- Seals a screw cap on a pesticide tank. The same seal serves the level-gauge neck on top and the drain neck underneath.
- Neck: flat end face 40 mm across inside its rounded edge, with a 25 mm hole.
- Cap: a recess 48.2 mm across behind a thread whose opening is 43 mm. The seal must stay in the cap when it is unscrewed.
- With the cap tight, 1.2 mm remains between cap and neck.
- The gauge's 22 mm stem passes through the middle. On the drain neck a strainer's rim, 29 mm across and 1 mm thick, lies on the end face inside the seal.
- Pressure: at most 500 mm of liquid, about 0.05 bar.
- Water-based pesticides, sun, daily opening by gloved hands.
- 8,000 a year.

At 0.05 bar a flat ring is enough, so no moulded profile is needed. I cut it from EPDM sheet with a steel-rule die; EPDM suits water-based sprays and weather, though each chemical should be checked.

The sheet is 1.5 mm thick. In the 1.2 mm gap it is squeezed by 0.3 / 1.5 = 20%, which takes up small unevenness in the plastic neck without making the cap hard to turn.

The outside is 48.28 mm, a hair larger than the recess. The ring is folded in through the 43 mm thread and springs out behind it, which leaves more than 2.5 mm of overlap all round. It stays in the cap without glue and can be renewed by hand.

The bore is 32 mm. That leaves a sealing land 4 mm wide on the neck's flat face, 1.5 mm of room round the strainer's rim and 5 mm round the gauge's stem.

The model, in CadQuery:

```python
"""Neck seal."""

import cadquery as cq

SEAL_T = 1.5
GAUGE = (-54, 42)
NECK_RIDGE = 2.5
CAP_PLAY = 0.5


def ring(outside, bore, z0, z1):
    return (
        cq.Workplane("XY")
        .workplane(offset=z0)
        .circle(outside / 2)
        .circle(bore / 2)
        .extrude(z1 - z0)
    )


def seal_recess(neck):
    return neck + 2 * (NECK_RIDGE + CAP_PLAY) + 0.2


neck = GAUGE[1]

result = ring(seal_recess(neck) + 0.08, neck - 10, 0, SEAL_T)
```
